Equipment in a 4U rack is held by M6 screws, and this piece gives them their thread. It lies in a closed channel of an aluminium rail: the room is 10.4 wide and 5.4 deep, behind a 2 mm wall with a 7 mm slot. The rack's floor and top board, 181.5 mm apart, shut the channel's ends. Holes must follow EIA-310, three to a unit of 44.45 mm at 15.875 mm pitch, with the four units centred in the height. Two bays hold 15 kg together, so about 40 N hangs on each front piece, more on a rough road. Crews change equipment often. Each case has eight, which makes 1200 a year.

Screws that go in and out often want a steel thread. Tapped in the rail's own 2 mm aluminium wall, M6 would have two turns; 5 mm of steel gives five.

So this is 10 x 5 bright-drawn flat S235 from stock, which leaves 0.4 mm of play in the channel both ways. Hot-rolled flat won't do: it may be 0.75 mm over in width and 0.5 mm in thickness, and would jam. It is sawn to 181.5 mm, and the rack's boards then hold it at the right height without a fixing of its own. Twelve M6 holes are drilled and tapped in a jig, the first 8.2 mm from the end. With 1200 a year the jig pays. Blackening keeps rust off and adds next to no thickness, so the strip still drops into its channel.

The part in CadQuery (millimetres):

```python
"""Upper rail strip."""

import cadquery as cq

PLY = 9
BOARD = 12
SKIN = 1.5  # wall of the case's edge profiles, not of the rail
TOP = 1171
SLOT = 15
RAIL_WALL = 2
STRIP = (10, 5)
RACK_THREAD = 6
UNIT, UNIT_PITCH = 44.45, 15.875  # 1U and its three holes
FOAM = 20
DESK_Z = 836
DESK_TOP = DESK_Z + BOARD
BLOCK_H = 64
UP_Z = DESK_TOP + BLOCK_H + PLY + FOAM
UP_H = TOP - SKIN - PLY - FOAM - 2 * PLY - UP_Z  # 4U


def row(count, pitch, middle=0):
    return [middle + (i - (count - 1) / 2) * pitch for i in range(count)]


strip_holes = [(0, z) for middle in row(int(UP_H / UNIT), UNIT) for z in row(3, UNIT_PITCH, middle)]

strip = (
    cq.Workplane("XZ", origin=(SLOT, RAIL_WALL, UP_H / 2))
    .rect(STRIP[0], UP_H)
    .pushPoints(strip_holes)
    .circle(RACK_THREAD / 2)
    .extrude(-STRIP[1])
)

result = strip
```
